Behind the mast of a work platform stands a slim holder tube. Its top is held by a clasp; this piece ties its lower part to the mast.
- The tube is 20 mm in diameter. Its nearest side is 9.5 mm from the mast's flat back face, and the two are parallel.
- Both neighbours are steel and welded.
- Someone may knock the tube sideways with 300 N at this height.
- Water must run off.
- Needed: 200 a year.

The gap is only 9.5 mm, so a small flat plate standing on edge fills it, with no bends and no holes. It is laser cut from S235, which welds readily to both tubes.

A sideways knock acts at the tube's axis, 9.5 + 10 = 19.5 mm from the mast, and bends the plate across its thickness: 300 N x 19.5 mm = 5,850 N mm. At 24 mm high and 5 thick it has 24 x 25 / 6 = 100 mm³, so 59 MPa, a quarter of the 235 MPa at which S235 yields. The height also gives 24 mm of weld on each side.

Standing upright, the plate has no ledge where water could lie. It is powder coated together with the guardrail.

CAD program (build123d, mm):

```python
"""Holder stay, drawn lying flat: X runs from the holder tube to the mast, Y is up when fitted."""

from build123d import *

MAST_X = -787
MAST = 35
MAST_BACK = MAST_X - MAST / 2
GUSSET_T = 5
HOLDER_D = 20
HOLDER_X = -824


def window(x0, x1, y0, y1, plane=Plane.XY, r=0):
    with BuildSketch(plane) as sketch:
        with Locations(((x0 + x1) / 2, (y0 + y1) / 2)):
            Rectangle(abs(x1 - x0), abs(y1 - y0))
        if r:
            fillet(sketch.vertices(), r)
    return sketch.sketch


with BuildPart() as stay:
    extrude(window(0, MAST_BACK - HOLDER_X - HOLDER_D / 2, 0, 24), amount=GUSSET_T / 2, both=True)

result = stay.part
```
